Eight of these hold the lids on one craft's two equipment boxes, so we need 24 a year. A clip must press a sponge seal, go on and come off by hand, and stay put in flight.

Measure from the floor of the notch in the box's rim, at the rim's top face. The notch is 39.2 mm long, and its inner corners are rounded to a radius of 1.6 mm. The rim is 1.5 mm thick. On it lie the sponge, to be held at 1.4 mm, and the lid's edge, 1.2 mm thick. In the lid, a groove several millimetres deep begins 9 mm inboard of the notch's floor. Below the rim, the box's wall stands 6.1 mm inboard, and leans inward by 5 mm in 113 mm of height.

The sponge pushes back all the time and tends to roll the clip off. The boxes are opened after every outing, often with wet hands.

The stack to be held is 1.5 + 1.4 + 1.2 = 4.1 mm, and that is the clip's throat. It slides on from the side and is 36 mm long, as is the straight part of the notch's floor: the 1.6 mm left at each end is taken up by the rounded corners, so a longer clip wouldn't seat.

The upper leaf is 1 mm thick and ends in a 0.8 mm barb that drops into the lid's groove. To pass over the lid it bends by 0.8 mm at 9.2 mm from its root: a strain of 1.5 × 1 × 0.8 / 9.2² = 1.4%, which PETG takes repeatedly. A fingernail under the leaf's end frees it.

The back is 1.6 mm thick. Below the rim, a leg runs in to the box's wall and down along it with 0.3 mm of play. When the sponge tries to roll the clip off, the leg bears on the wall.

It is printed standing on end, so that the leaf bends along the layers and doesn't peel them apart.

CAD program (CadQuery, mm):

```python
"""Lid clip. Slides over rim, seal and lid, in their notch, and squeezes the seal. Its leg lies on the box's wall, so that it can't roll off;
the barb on its leaf drops into the lid's recess, and is lifted with a nail."""

import cadquery as cq

BOX_H = 113
BOX_FLOOR = (106, 248)
BOX_MOUTH = (116, 272)
BOX_RIM = (132, 288)
RIM_T = 1.5
LID_T = 1.2
LID_PLUG = (112, 268)
SEAL_T = 2
SEAL_SQUEEZE = 0.6
CLIP_L = 36
CLIP_Y = 80
CLIP_BACK = 1.6
CLIP_T = 1
CLIP_BARB = 0.8
CLIP_LEG = 7
CLIP_WALL_GAP = 0.3
CLIP_NOTCH = 2
LID_Z = BOX_H + SEAL_T - SEAL_SQUEEZE
CORNERS = [(1, -1), (1, 1), (-1, -1), (-1, 1)]


def four(x, y):
    return [(sx * x, sy * y) for sx, sy in CORNERS]


def box_wall_x(z):
    return (BOX_FLOOR[0] + (BOX_MOUTH[0] - BOX_FLOOR[0]) * z / BOX_H) / 2


CLIPS_AT = four(BOX_RIM[0] / 2 - CLIP_NOTCH, CLIP_Y)

jaw, under, band = LID_Z - BOX_H + LID_T, -RIM_T, CLIPS_AT[0][0] - LID_PLUG[0] / 2 + LID_T


def wall(depth, out=0):
    return (box_wall_x(BOX_H + under - depth) + CLIP_WALL_GAP - CLIPS_AT[0][0] + out, under - depth)


clip = (
    cq.Workplane("XY")
    .polyline([
        (CLIP_BACK, under - CLIP_BACK),
        (CLIP_BACK, jaw + CLIP_T),
        (-band - 2.5, jaw + CLIP_T),
        (-band - 2.5, jaw + 0.4),
        (-band - 0.5, jaw - CLIP_BARB),
        (-band, jaw - CLIP_BARB),
        (-band, jaw),
        (0, jaw),
        (0, under),
        wall(0, 1),
        wall(0.5),
        wall(CLIP_LEG),
        wall(CLIP_LEG, CLIP_BACK),
        wall(CLIP_BACK, CLIP_BACK),
    ])
    .close()
    .extrude(CLIP_L / 2, both=True)
)

result = clip
```
